Lower half of a battery-powered air unit that rests on the lap. It carries the pump, valves and battery. All sizes are in mm, from the unit's centre, with z = 0 under the feet.

- Upper body: meets at z = 14, outline 143 x 121; its screw posts end at (±40, ±45, 30).
- Feet: diameter 10, 3 high, at (±52, ±27).
- Pump, 200 g, in a rubber sleeve of diameter 38 along x, axis at y = −3, z = 26.5. Its ears, 3 thick with holes of diameter 5.6 for posts, are held under washers of diameter 9 at (−41, −27.5) and (−41, 21.5); it also needs support at x = −29.
- Two valves, 15 x 13, at (39, −30.5) and (−21, −30.5), standing at z = 6.2 and breathing underneath. Clamp screws: (39, −18) and (−21, −43), z = 25.2.
- Battery 68 x 37 x 19 at (0, 33.5). Clamp screws: (±41, 32), z = 25.6.
- Hose socket: plate 31 x 2, y = −53.8 to −51.8, foot at z = 10; takes 7 N along y.
- The pump draws 6 l/min from inside.
- 30,000 a year.

Everything here stands on one floor and can point upward, so a single ABS moulding that opens straight up and down carries it all. The floor is 2.2 mm thick. At the seam a lip 2 mm high locates the upper body.

The four case posts rise to z = 30. Wells of 6 mm diameter run up them from below to z = 27.8, so short screws reach the body, and the posts' walls stay near 1.5 mm.

The pump's two posts end at z = 27.5, and ribs beside them at z = 25. An ear 3 mm thick is thus squeezed by 0.5 mm and no further. A cradle with a 38 mm arc supports the sleeve at x = −29.

Each valve stands in a pocket. A channel 5 mm wide crosses it, so the port underneath stays open. Six slots of 2 x 18 mm in the floor let in the pump's air.

Ribs and end stops locate the battery. The socket's plate drops into a slot that reaches z = 21 and takes its share of the plug's pull.

Left solid, some places would be too thick to mould well on a 2.2 mm floor: the slot below z = 10, 5.4 mm thick, and the six posts for pump, battery and valves below their screw holes, up to 5.9 mm. They would leave sink marks underneath and slow each shot. So they are cored from below: a pocket of 31 x 2.2 mm reaches z = 8 under the slot, and holes of 3.2 mm in the six posts end 2 mm short of the screw holes. For this the valves' posts are 5.4 mm across at the top like the others, though their screws are smaller; 4.2 mm would leave a wall of only 0.6 mm. The core pins stand up to 12.8 mm free, 4 times their diameter; thinner ones could bend. The posts' walls are 1.2 mm.

The part in build123d (millimetres):

```python
"""Bottom shell."""

import math
from build123d import *

DRAFT, PIN_DRAFT = 1, 0.6
SMALL_PILOT = 1.8
LARGE_PILOT, LARGE_CLEAR, LARGE_BOSS = 2.3, 3.3, 5.8  # for tapping screws 2.9
BARB_LONG = 6
PLUG_PLATE = 2
FULLNESS = 2.9
FOOT_FULLNESS = 2.6
DEPTH_LESS = 11
FLOOR_UNDER, FLOOR, SEAM, LIP = 3, 5.2, 14, 2
BOARD_TOP = 59.2
BODY_TOP = 62
BODY_ROWS = [(SEAM, 71.5), (24, 70.5), (34, 68.9), (44, 66.7), (53, 64.2), (BODY_TOP, 60.8)]  # height, half width
BOTTOM_ROWS = [(FLOOR_UNDER, 66.5), (4.2, 68.6), (6, 70), (8.5, 70.9), (11, 71.3), (SEAM, 71.5)]
BOTTOM_ROOM = [(FLOOR, 65.5), (6.2, 67), (8, 68.1), (10.5, 68.7), (13.5, 68.95), (17, 69.1)]
CASE_SCREWS = [(x, y) for y in (-45, 45) for x in (-40, 40)]
CASE_POST_TOP = 30
CASE_POST_D = 9
CASE_WELL_D = 6
POST_CORE_D, SLOT_CORE, CORE_ROOF = 3.2, (31, 2.2), 2  # cores from below, against sink marks, and what stays above them
VENTS, VENT = [(-8 + 5 * k, -3) for k in range(6)], (2, 18)
SOCKET_FACE = -53.8
SOCKET_WIDE = 31
SOCKET_FOOT = 10
SOCKET_SLOT_TOP = 21
RIB = 1.7
POCKET_TOP = 12
PUMP_Y = -3
PUMP_Z = 26.5
MOUNT_X = -41
MOUNT_D = 38
EAR_Y = 24.5
EAR_THICK = 3
CRADLE_X = -29
CRADLE = (1.9, 26)
EAR_SQUEEZE = 0.5
EAR_RIBS = [(11, 1.8), (1.8, 9)]
VALVE_Y = -30.5
VALVE_FRAME = (15, 13, 19)
VALVE_HEAD_D = 11
VALVE_FOOT = 6.2
VALVE_CHANNEL = 5  # across each valve's pocket: the valve breathes from inside the case, where a lap can't cover it
TEE_ARM = 8.5
TUBE_GAP = 1
CLAMP_REACH = 12.5
BATTERY, BATTERY_Y, BATTERY_SCREW_X, BATTERY_SCREW_Y = (68, 37, 19), 33.5, 41, 32  # two 18650 cells
BATTERY_STOP, BATTERY_RIB_X, BATTERY_RIB_Y = (25.5, 9, 14), 20, 17
FOAM_GAP = 1.4
TEE_X = (0, 2 * TEE_ARM + TUBE_GAP)
VALVE_REACH = TEE_ARM + TUBE_GAP + BARB_LONG + VALVE_HEAD_D / 2
VALVES = [(TEE_X[1] + VALVE_REACH, 180, 90), (TEE_X[0] - VALVE_REACH, 0, -90)]  # pressure and vacuum: x, way of the side port, way of the clamp
VALVE_CLAMP_Z = VALVE_FOOT + VALVE_FRAME[2]
CLAMP_Z = FLOOR + BATTERY[2] + FOAM_GAP
EAR_UNDER, EAR_SEAT = PUMP_Z - EAR_THICK / 2, PUMP_Z + EAR_THICK / 2 - EAR_SQUEEZE


def pattern(corners):
    """A flat outline with rounded corners."""
    face = Face(Wire.make_polygon([c[:2] for c in corners]))
    for x, y, radius in (c for c in corners if len(c) == 3):
        face = face.fillet_2d(radius, [face.vertices().sort_by_distance((x, y, 0))[0]])
    return face if face.normal_at().Z > 0 else -face


def squircle(a, b, n):
    """A closed curve between an ellipse (n = 2) and a rectangle."""
    turns = [(-math.cos(k * math.pi / 16), -math.sin(k * math.pi / 16)) for k in range(32)]
    points = [(a * c / r, b * s / r, 0) for c, s in turns for r in [(abs(c) ** n + abs(s) ** n) ** (1 / n)]]
    return Wire([Edge.make_spline(points, periodic=True, parameters=list(range(33)))])


def level(z, half):
    share = min(max((z - SEAM - LIP - 1) / (BOARD_TOP - SEAM - LIP - 2), 0), 1)
    return Pos(0, 0, z) * squircle(half, half - DEPTH_LESS, FOOT_FULLNESS + (FULLNESS - FOOT_FULLNESS) * share)


def skin(rows, wall=0):
    return Solid.make_loft([level(z, half - wall) for z, half in rows])


def slab(half, low, high):
    return Solid.extrude(Face(level(low, half)), (0, 0, high - low))


def post(x, y, root, end, d, draft=DRAFT):
    """A drafted pin from height root to height end, where it is d across."""
    tall = abs(end - root)
    return Solid.make_cone(d / 2 + tall * math.tan(math.radians(draft)), d / 2, tall, Plane((x, y, root), z_dir=(0, 0, end - root)))


def pad(face, root, end, draft=DRAFT):
    """A drafted prism that has the face's outline at height root."""
    prism = Solid.extrude(Pos(0, 0, root) * face, (0, 0, end - root))
    sides = [f for f in prism.faces() if f.bounding_box().size.Z > 0.01]
    return prism.draft(sides, Plane((0, 0, root), z_dir=(0, 0, end - root)), draft)


def oblong(x, y, wide, long, radius=0):
    return pattern([(x + i * wide / 2, y + j * long / 2, radius)[:3 if radius else 2] for i, j in ((-1, -1), (1, -1), (1, 1), (-1, 1))])


def rod(d, start, end):
    run = Vector(end) - Vector(start)
    return Solid.make_cylinder(d / 2, run.length, Plane(start, z_dir=run))


def clamp_screw(valve):
    x, _, toward = valve
    return x + CLAMP_REACH * math.cos(math.radians(toward)), VALVE_Y + CLAMP_REACH * math.sin(math.radians(toward))


EAR_SCREWS = [(MOUNT_X, PUMP_Y + side * EAR_Y) for side in (-1, 1)]
BATTERY_SCREWS = [(side * BATTERY_SCREW_X, BATTERY_SCREW_Y) for side in (-1, 1)]
CASE_SEAT = CASE_POST_TOP - 2.2


def case_wells():
    return [post(x, y, FLOOR_UNDER - 1, CASE_SEAT, CASE_WELL_D, PIN_DRAFT) for x, y in CASE_SCREWS]


def battery_body(more=0):
    section = oblong(BATTERY_Y, FLOOR + BATTERY[2] / 2, BATTERY[1] + 2 * more, BATTERY[2] + 2 * more, BATTERY[2] / 2 - 0.1 + more)
    return Solid.extrude(Plane.YZ.offset(-BATTERY[0] / 2).location * section, (BATTERY[0], 0, 0))


sunk = FLOOR - 1
bosses = [(at, EAR_SEAT, LARGE_BOSS, LARGE_PILOT) for at in EAR_SCREWS] + [(at, CLAMP_Z, LARGE_BOSS, LARGE_PILOT) for at in BATTERY_SCREWS] + [(clamp_screw(v), VALVE_CLAMP_Z, LARGE_BOSS, SMALL_PILOT) for v in VALVES]  # the valves' posts are wide for their cores
with BuildPart() as part:
    add([skin(BOTTOM_ROWS), slab(BODY_ROWS[0][1] - 1.3, SEAM - 1, SEAM + LIP)])
    add(skin(BOTTOM_ROOM), mode=Mode.SUBTRACT)
    add([post(x, y, sunk, CASE_POST_TOP, CASE_POST_D, PIN_DRAFT) for x, y in CASE_SCREWS])
    add([post(*at, sunk, top, d - 0.4, PIN_DRAFT) for at, top, d, _ in bosses])
    add([pad(oblong(*at, *rib), sunk, EAR_UNDER, PIN_DRAFT) for at in EAR_SCREWS for rib in EAR_RIBS])
    cradle = pad(oblong(CRADLE_X, PUMP_Y, *CRADLE), sunk, POCKET_TOP + 1)
    add(cradle.cut(rod(MOUNT_D, (-60, PUMP_Y, PUMP_Z), (0, PUMP_Y, PUMP_Z))))
    for x, _, _ in VALVES:
        pocket = pad(oblong(x, VALVE_Y, VALVE_FRAME[0] + 3.2, VALVE_FRAME[1] + 3.2, 1.5), sunk, POCKET_TOP)
        channel = pad(oblong(x, VALVE_Y, 2 * VALVE_FRAME[0], VALVE_CHANNEL), FLOOR, POCKET_TOP + 1, -DRAFT)  # the valve's way to the air
        add(pocket.cut(pad(oblong(x, VALVE_Y, VALVE_FRAME[0] + 0.2, VALVE_FRAME[1] + 0.2), VALVE_FOOT, POCKET_TOP + 1, -DRAFT), channel))
    slot = pad(oblong(0, SOCKET_FACE + 1, SOCKET_WIDE + 2 * RIB, PLUG_PLATE + 2 * RIB, 1), sunk + 1, SOCKET_SLOT_TOP, PIN_DRAFT)
    add(slot.cut(pad(oblong(0, SOCKET_FACE + 1, SOCKET_WIDE + 0.2, PLUG_PLATE + 0.1), SOCKET_FOOT, SOCKET_SLOT_TOP + 1, -PIN_DRAFT)))
    add([pad(oblong(side * (BATTERY[0] / 2 + 1), BATTERY_STOP[0], RIB, BATTERY_STOP[1]), sunk, BATTERY_STOP[2]) for side in (-1, 1)])
    add([pad(oblong(x, BATTERY_Y + side * BATTERY_RIB_Y, RIB, 5), sunk, 10.5).cut(battery_body(0.15)) for x in (-BATTERY_RIB_X, BATTERY_RIB_X) for side in (-1, 1)])
    add([*case_wells(), *(rod(LARGE_CLEAR, (x, y, CASE_SEAT), (x, y, CASE_POST_TOP)) for x, y in CASE_SCREWS)], mode=Mode.SUBTRACT)
    add([post(*at, top, top - 4.2 * d, d - 0.1, PIN_DRAFT) for at, top, _, d in bosses], mode=Mode.SUBTRACT)
    add([post(*at, FLOOR_UNDER - 1, top - 4.2 * d - CORE_ROOF, POST_CORE_D, PIN_DRAFT) for at, top, _, d in bosses], mode=Mode.SUBTRACT)
    add(pad(oblong(0, SOCKET_FACE + 1, *SLOT_CORE), FLOOR_UNDER - 1, SOCKET_FOOT - CORE_ROOF, PIN_DRAFT), mode=Mode.SUBTRACT)
    add([Solid.extrude(oblong(*at, *VENT, 0.9), (0, 0, FLOOR + 1)) for at in VENTS], mode=Mode.SUBTRACT)

result = part.part
```
